In the hollow waist of a robot, a fixed part must keep the reducer's grease away from the cables that rise through the middle. Taking the underside of the base's roof as z = 0, it enters a 74 mm bore from below and is held by four M5 screws on an 86 mm circle; above that it passes a rotating gear with a 63 mm bore, and a 60 mm lip seal turns round it from z = 158 to 166 at up to 148°/s. A 9 mm grease drain opens into the side of the 74 mm bore at z = 13, and must stay clear. A plastic liner, 52 mm outside, is pressed into it; 200 are made each year, and no grease may leak at the lower end.

The seal fixes the outside at 60 mm, which leaves 1.5 mm all round inside the turning gear. With a 52 mm bore for the liner, the wall is 4 mm.

The seal rubs at only 2.58 rad/s × 30 mm = 77 mm/s, so a finely turned C45 surface will do without hardening. The tube ends at z = 172, 6 mm beyond the seal. A 60 mm lip seal needs a lead-in from about 56 mm. A plain 0.5 mm chamfer is 59 mm across at the tip, 3 mm too wide, and the lip can fold or be cut on it. So the last 4 mm of the tube taper from 60 to 56 mm, at 27° to the axis, and are polished free of burrs. This cone begins 2 mm beyond the seal. The liner's collar stands on the tube's end, and the lip passes it first; at 59 mm across it would undo the lead-in, so the liner's designer is asked to turn it down to 56 mm.

At the bottom a 98 mm flange, 5 mm thick, takes the four screws. A spigot 7 mm long centres the tube in the 74 mm bore. Its groove has a 70 mm floor, so a 2.5 mm O-ring is squeezed to 2 mm and closes the grease room. Every surface is round about one axis, which makes this a turned part, with just the screw holes drilled.

The part in FreeCAD (millimetres):

```python
"""Cable tube."""

import FreeCAD as App
import Part
from FreeCAD import Vector
from math import cos, radians, sin

CLEAR = {3: 3.4, 4: 4.5, 5: 5.5, 6: 6.6, 8: 9, 10: 11, 12: 13.5, 16: 18}
LEAD_IN = 0.5  # chamfer on seats, spigots and shaft ends
PLAY = 0.04  # taken off a spigot or shaft that slips into an H7 bore


def polar(r, angle):
    return r * cos(radians(angle)), r * sin(radians(angle))


def circle_of(pcd, count, first=0, z=0):
    """The points of a bolt circle about z."""
    return [Vector(*polar(pcd / 2, first + 360 * k / count), z) for k in range(count)]


def turned(outline):
    """The solid of a closed outline (r, z) about z."""
    points = [Vector(r, 0, z) for r, z in outline]
    profile = Part.Face(Part.makePolygon(points + points[:1]))
    return profile.revolve(Vector(0, 0, 0), Vector(0, 0, 1), 360)


SQUEEZED = 0.8
CYCLO_BORE = 73
RING_CORD = 2.5
CARRIER_Z = 160
BASE_TOP_T = 22
TUBE_OD, TUBE_ID, TUBE_FLANGE, TUBE_FLANGE_T, TUBE_PCD, TUBE_TOP = 60, 52, 98, 5, 86, 310  # guards the harness in axis 1 and keeps the grease from it
TUBE_Z, TUBE_WAY = CARRIER_Z - BASE_TOP_T, CYCLO_BORE + 1
TUBE_SPIGOT, TUBE_GROOVE = 7, (TUBE_WAY - 2 * SQUEEZED * RING_CORD, 2, 5.15)  # its O-ring seals in the base's bore, under the drain
TUBE_L = TUBE_TOP - TUBE_Z
SEAL_LEAD_D, SEAL_LEAD_L = 56, 4  # the tube's end is a polished cone, over which the lip seal slides on

flange_r = TUBE_FLANGE / 2
spigot_r = (TUBE_WAY - PLAY) / 2
bore_r = TUBE_ID / 2
groove_d, groove_z0, groove_z1 = TUBE_GROOVE

TUBE_OUTSIDE = [
    (flange_r - LEAD_IN, -TUBE_FLANGE_T),
    (flange_r, -TUBE_FLANGE_T + LEAD_IN),
    (flange_r, -LEAD_IN),
    (flange_r - LEAD_IN, 0),
    (spigot_r, 0),
    (spigot_r, groove_z0),
    (groove_d / 2, groove_z0),
    (groove_d / 2, groove_z1),
    (spigot_r, groove_z1),
    (spigot_r, TUBE_SPIGOT - LEAD_IN),
    (spigot_r - LEAD_IN, TUBE_SPIGOT),
    (TUBE_OD / 2, TUBE_SPIGOT),
    (TUBE_OD / 2, TUBE_L - SEAL_LEAD_L),
    (SEAL_LEAD_D / 2, TUBE_L),
]
TUBE_INSIDE = [
    (bore_r + LEAD_IN, -TUBE_FLANGE_T),
    (bore_r, -TUBE_FLANGE_T + LEAD_IN),
    (bore_r, TUBE_L - LEAD_IN),
    (bore_r + LEAD_IN, TUBE_L),
]

tube = turned(TUBE_OUTSIDE + TUBE_INSIDE[::-1])
screws = [Part.makeCylinder(CLEAR[5] / 2, TUBE_FLANGE_T, p)
          for p in circle_of(TUBE_PCD, 4, 45, -TUBE_FLANGE_T)]

result = tube.cut(screws)
Part.show(result)
```
